Ten cables, in a bundle 23 mm across, rise through the turning base joint of a robot and twist by ±175°. A fixed tube must guard them and keep the gear grease out. Heights are from the gear housing's upper face, in mm.

- Housing: 29 mm bore from −56 to −37, with an O-ring in it at −44; open gear room above.
- A gear with a 35 mm bore turns from −34 upward.
- The reducer's hollow shaft above it has a 31 mm bore and turns at up to 2,200 rpm.
- The turret's lip seal, 28 × 38 × 7, sits from 34 to 41; its lip touches at about 36 and turns at up to 60 rpm.
- The tube goes in from above and must not creep.
- Yearly need: 300.

Between a 23 mm bundle and a 31 mm spinning shaft there is room for only a thin tube. A 25 mm bore and 29 mm outside leave 1 mm to the shaft and a 2 mm wall. Plastic would be worn by the seal's lip, so it is turned from C45, whose seal track can be hardened and ground.

The tube is 110 mm long, from −60 to 50. Its seat is 0.05 mm over the housing's bore and presses in. A 33 mm collar, 2 mm thick, stops it on the gear room's floor and still passes under the gear. Below the seat, a 4 mm taper that starts at 28 mm leads it in.

The top 20 mm are also 28 mm across, to suit the seal, and a 3 mm taper leads down to them. The rim is chamfered so that the lip slides on. Both mouths of the bore flare by 0.8 mm, so that the twisting cables meet no sharp edge.

CAD program (build123d, mm):

```python
"""J1 sleeve. Origin in its lower mouth, 60 mm below the gear housing's upper face; z up."""

from collections import namedtuple
from build123d import *

Sleeve = namedtuple("Sleeve", "seat_d tube_d bore length")
J1_MOTOR_DEPTH = 56
WHEEL_ROOM_DEPTH = 37
J1_SLEEVE = Sleeve(29, 28, 25, 110)
STEEL_PRESS, SLEEVE_FOOT, SEAL_TRACK, TRACK_RAMP = 0.05, 4, 20, 3  # the J1 sleeve is steel, hardened and ground where the lip runs
SLEEVE_COLLAR = 4
SLEEVE_COLLAR_T = 2
SLEEVE_MOUTH = (0.8, 2)
ADD = Mode.ADD
UP = Plane.XY


def outline(points):
    """A sketch through (x, y) corners; a third number rounds that corner."""
    with BuildSketch() as sketch:
        Polygon(*[p[:2] for p in points], align=None)
        for x, y, r in (p for p in points if len(p) == 3):
            fillet(sketch.vertices().sort_by_distance((x, y, 0))[0], r)
    return sketch.sketch


def turned(profile, plane=UP, mode=ADD):
    """Revolves (radius, height) corners about the plane's z."""
    revolve(plane.location * Plane.XZ.location * outline(profile), Axis(plane.origin, plane.z_dir), mode=mode)


def j1_sleeve_profile(stock=0):
    """From its lower mouth: lead-in, press seat, collar, tube, the lip seal's track, and the flared bore."""
    (d, track, bore, length), (flare, mouth) = J1_SLEEVE, SLEEVE_MOUTH
    tight, rim, collar, run = (d + STEEL_PRESS) / 2, (d + SLEEVE_COLLAR) / 2, SLEEVE_FOOT + J1_MOTOR_DEPTH - WHEEL_ROOM_DEPTH, length - SEAL_TRACK
    return [(bore / 2 + flare, 0), (track / 2, 0), (tight, SLEEVE_FOOT), (tight, collar), (rim, collar), (rim, collar + SLEEVE_COLLAR_T), (d / 2, collar + SLEEVE_COLLAR_T), (d / 2, run - TRACK_RAMP),
            (track / 2 + stock, run), (track / 2 + stock, length - 1), (track / 2 + stock - 0.3, length), (bore / 2 + flare, length), (bore / 2, length - mouth), (bore / 2, mouth)]


with BuildPart() as sleeve:
    turned(j1_sleeve_profile())

result = sleeve.part
```
